This part spins six sample tubes in plastic holders at 4,000 rpm. Heights are from the seat on the drive hub.
- Hub: a taper, 12 mm at the seat, 7 degrees a side, with a 3 mm drive pin at radius 8. A 1 mm sheet lies on the seat. An M6 nut clamps from above through a 20 mm washer.
- Six loose holders, evenly spaced, tilted 45 degrees, their axes meeting at height 53.3. Each is 24.4 across below a 27.5 rim, which bears about 52 mm along the axis from that point. The round end, radius 11.5, is centred at 127.
- Each full holder pulls outward with about 400 N. Often only two opposite places are filled.
- Stay 4 mm inside radius 110, under a 45 degree cone with its apex at 91, and off a lug at radius 97.7, height -15.
- It must run smoothly. Wiped with ethanol. 20,000 a year.

Cutting this shape from solid would waste most of a 7 kg billet, so it is drawn from 3 mm aluminium 5052-H32. The cold-worked sheet keeps its strength, as it isn't annealed between draws.

The six axes meet at one point, so the middle is a spherical bowl around that point. Every hole then lies square to its holder, and each rim bears all round. The holes are 24.7 mm, pierced after drawing so that they stay round.

From the bowl's brim a conical skirt runs out and curves round the holders' ends with 0.3 mm of play. It and the holes' edges take the sideways pull, the rims the pull along the tube. A straight 12 mm hem stiffens the edge, which two loaded places would otherwise pull oval.

The centre hole is pierced small, with a notch for the drive pin, and then bored to the hub's taper, true to the hem. Finally, the rotor is balanced on that taper.

The model, in FreeCAD:

```python
"""Rotor. Its origin is the middle of the floor's upper face, 4 mm above the hub's seat; BOWL_Z and FLOOR_Z count from the bench."""

import FreeCAD as App
import Part
from FreeCAD import Vector
from math import acos, asin, atan2, cos, degrees, radians, sin, sqrt, tan

PLACES, TILT, SPIN_R = 6, 45, 100
BOWL_Z, FLOOR_R, BRIM_ANGLE, BRIM_R, ROTOR_T, BEND_R = 221, 20, 60.5, 6, 3, 4
HEM, HEM_DRAFT = 12, 3  # straight edge, which keeps the skirt round under two tubes
BORE, SLEEVE_DEPTH, SLEEVE_WALL, SLEEVE_TAPER, FLANGE_D, FLANGE_T, SLEEVE_PLAY = 20.4, 87, 1.3, 0.7, 27.5, 1.5, 0.3
REST_T = 1
SPIGOT_D = 12
SPIGOT_ANGLE = 7
DRIVE_AT = 8
DRIVE_D = 3
BALL = (SPIN_R - BORE / 2) / sin(radians(TILT))  # along a tube, from the bowl's centre to that of the sleeve's round end
MOUTH = BALL + BORE / 2 - SLEEVE_DEPTH  # the same, to its mouth
BOWL_R = sqrt((MOUTH + FLANGE_T) ** 2 + (FLANGE_D / 2) ** 2)
FLOOR_ANGLE = degrees(asin(FLOOR_R / (BOWL_R - BEND_R)))
FLOOR_Z = BOWL_Z - (BOWL_R - BEND_R) * cos(radians(FLOOR_ANGLE)) - BEND_R
SPIGOT_LEAN = tan(radians(SPIGOT_ANGLE))
ROTOR_BORE = SPIGOT_D - 2 * (REST_T + ROTOR_T) * SPIGOT_LEAN  # at its narrow end
SLEEVE_R = BORE / 2 + SLEEVE_WALL
POCKET_D = 2 * (SLEEVE_R + SLEEVE_TAPER) + SLEEVE_PLAY


def polar(radius, angle):
    """In the XZ plane, from +x towards +z."""
    return Vector(radius * cos(radians(angle)), 0, radius * sin(radians(angle)))


def line(start, end):
    return Part.LineSegment(start, end).toShape()


def arc(centre, radius, start, end):
    """In the XZ plane, between two angles."""
    points = [centre + polar(radius, angle) for angle in (start, (start + end) / 2, end)]
    return Part.Arc(*points).toShape()


def in_place(number):
    """A frame at the mouth of a sleeve: z points out along it."""
    turn = App.Rotation(Vector(0, 0, 1), 360 / PLACES * number) * App.Rotation(Vector(0, 1, 0), -TILT)
    return App.Placement(Vector(0, 0, BOWL_Z) + turn.multVec(Vector(0, 0, -MOUTH)), turn)


def spigot_hole():
    """With a notch for the drive pin."""
    cone = Part.makeCone(ROTOR_BORE / 2 + ROTOR_T * SPIGOT_LEAN, ROTOR_BORE / 2, ROTOR_T, Vector(0, 0, -ROTOR_T))
    end, half = DRIVE_AT + 0.1, (DRIVE_D + 0.2) / 2
    a, b = Vector(0, -half, -ROTOR_T), Vector(end, -half, -ROTOR_T)
    c, d = Vector(end, half, -ROTOR_T), Vector(0, half, -ROTOR_T)
    tip = Part.Arc(b, Vector(end + half, 0, -ROTOR_T), c).toShape()
    notch = Part.Face(Part.Wire([line(a, b), tip, line(c, d), line(d, a)])).extrude(Vector(0, 0, ROTOR_T))
    return [cone, notch]


def rotor_line(depth):
    """The rotor's section from its axis to its hem, depth under its upper face; the floor's top is at 0.

    Gives its edges, its start and its end.
    """
    centre = Vector(0, 0, BOWL_Z - FLOOR_Z)
    brim, knee = centre + polar(BOWL_R + BRIM_R, BRIM_ANGLE - 90), centre + polar(BALL, TILT - 90)
    cradle = SLEEVE_R + SLEEVE_PLAY + ROTOR_T  # the knee cradles the sleeves' round ends
    span = knee - brim
    slope = degrees(atan2(span.z, span.x) + acos((BRIM_R - cradle) / span.Length))
    start = Vector(0, 0, -depth)
    hem = knee + polar(cradle - depth, HEM_DRAFT)
    end = hem + polar(HEM, HEM_DRAFT - 90)
    edges = [
        line(start, Vector(FLOOR_R, 0, -depth)),
        arc(Vector(FLOOR_R, 0, BEND_R), BEND_R + depth, -90, FLOOR_ANGLE - 90),
        arc(centre, BOWL_R + depth, FLOOR_ANGLE - 90, BRIM_ANGLE - 90),
        arc(brim, BRIM_R - depth, BRIM_ANGLE + 90, slope),
        line(brim + polar(BRIM_R - depth, slope), knee + polar(cradle - depth, slope)),
        arc(knee, cradle - depth, slope, HEM_DRAFT),
        line(hem, end),
    ]
    return edges, start, end


def dish(upper, lower):
    """A round pressing, from the lines of its two faces."""
    upper_edges, upper_start, upper_end = upper
    lower_edges, lower_start, lower_end = lower
    section = Part.Wire(
        upper_edges + [line(upper_end, lower_end)] + lower_edges[::-1] + [line(lower_start, upper_start)]
    )
    return Part.Face(section).revolve(Vector(0, 0, 0), Vector(0, 0, 1), 360)


rotor = dish(rotor_line(0), rotor_line(ROTOR_T))
pocket = Part.makeCylinder(POCKET_D / 2, 10, Vector(0, 0, -10))
for k in range(PLACES):
    place = in_place(k)
    place.Base = place.Base - Vector(0, 0, FLOOR_Z)
    rotor = rotor.cut(pocket.transformed(place.toMatrix()))
for hole in spigot_hole():
    rotor = rotor.cut(hole)

result = rotor
Part.show(result)
```
